Please design the die that holds the decorative cap of a 15 mm snap during setting. The cap is 15 mm across, with a crown of roughly 20 mm radius, and must come out unmarked.

It plugs into a holder on hand pliers: flat face 16.5 mm across, central bore 8.1 mm with a 0.6 mm rounded mouth, and a holding magnet 3.0 mm below the face. The magnet must not be pressed on. It pulls with about 23 N, and the die should survive a drop, reckoned at 120 times its weight.

A second die, for the snap's other half, has its working top 7.7 mm above the holder's face. Keep the cap's seat within 1 mm of that height, so that the user need hardly touch the adjustment. Setting force is 2.5 kN. 50,000 a year.

A cap marks when it rests on a few points, so the seat is a dish that follows the crown: 20 mm radius, 1.5 mm deep and 15.3 mm across, which leaves the cap 0.15 mm all round. A rim 0.6 mm wide remains outside it, with its outer edge rounded.

The dish's floor is 7.2 mm above the holder's face, 0.5 mm under the other die's top, so the body is 8.7 mm high. That makes it about 14.6 g, and at 120 times its weight it pulls with 0.0146 × 9.81 × 120 = 17 N, below the magnet's 23 N.

A shoulder on the holder's face carries the 2.5 kN. The stem, 7.9 mm across and 2.85 mm long, stops 0.15 mm short of the magnet.

It is cold headed in C45, which the magnet attracts, then hardened so the dish keeps its shape, and nickel plated for a smooth face against the cap.

The part in CadQuery (millimetres):

```python
"""Cap die."""

import math

import cadquery as cq

TOOL_D = 16.5
CAP_DISC, DISH_D, DISH, DISH_R = 8.7, 15.3, 1.5, 20  # height of the body above the holder's face; width, depth and radius of the dish
STEM_D = 7.9
STEM = 2.85

# the dish: a flat floor and a sloping side, blended by DISH_R
floor_r = DISH_D / 4 + 0.15
floor_z = CAP_DISC - DISH
slope = math.atan2(DISH, DISH_D / 2 - floor_r)
blend = DISH_R * math.tan(slope / 2)

result = (
    cq.Workplane("XZ")
    .moveTo(0, floor_z)
    .lineTo(floor_r - blend, floor_z)
    .tangentArcPoint(
        (floor_r + blend * math.cos(slope), floor_z + blend * math.sin(slope)),
        relative=False,
    )
    .lineTo(DISH_D / 2, CAP_DISC)
    .lineTo(TOOL_D / 2 - 0.3, CAP_DISC)
    .tangentArcPoint((0.3, -0.3))
    .lineTo(TOOL_D / 2, 0.4)
    .tangentArcPoint((-0.4, -0.4))
    .lineTo(STEM_D / 2 + 0.5, 0)
    .tangentArcPoint((-0.5, -0.5))
    .lineTo(STEM_D / 2, -STEM + 0.5)
    .tangentArcPoint((-0.5, -0.5))
    .lineTo(0, -STEM)
    .close()
    .revolve(360, (0, 0, 0), (0, 1, 0))
)
```
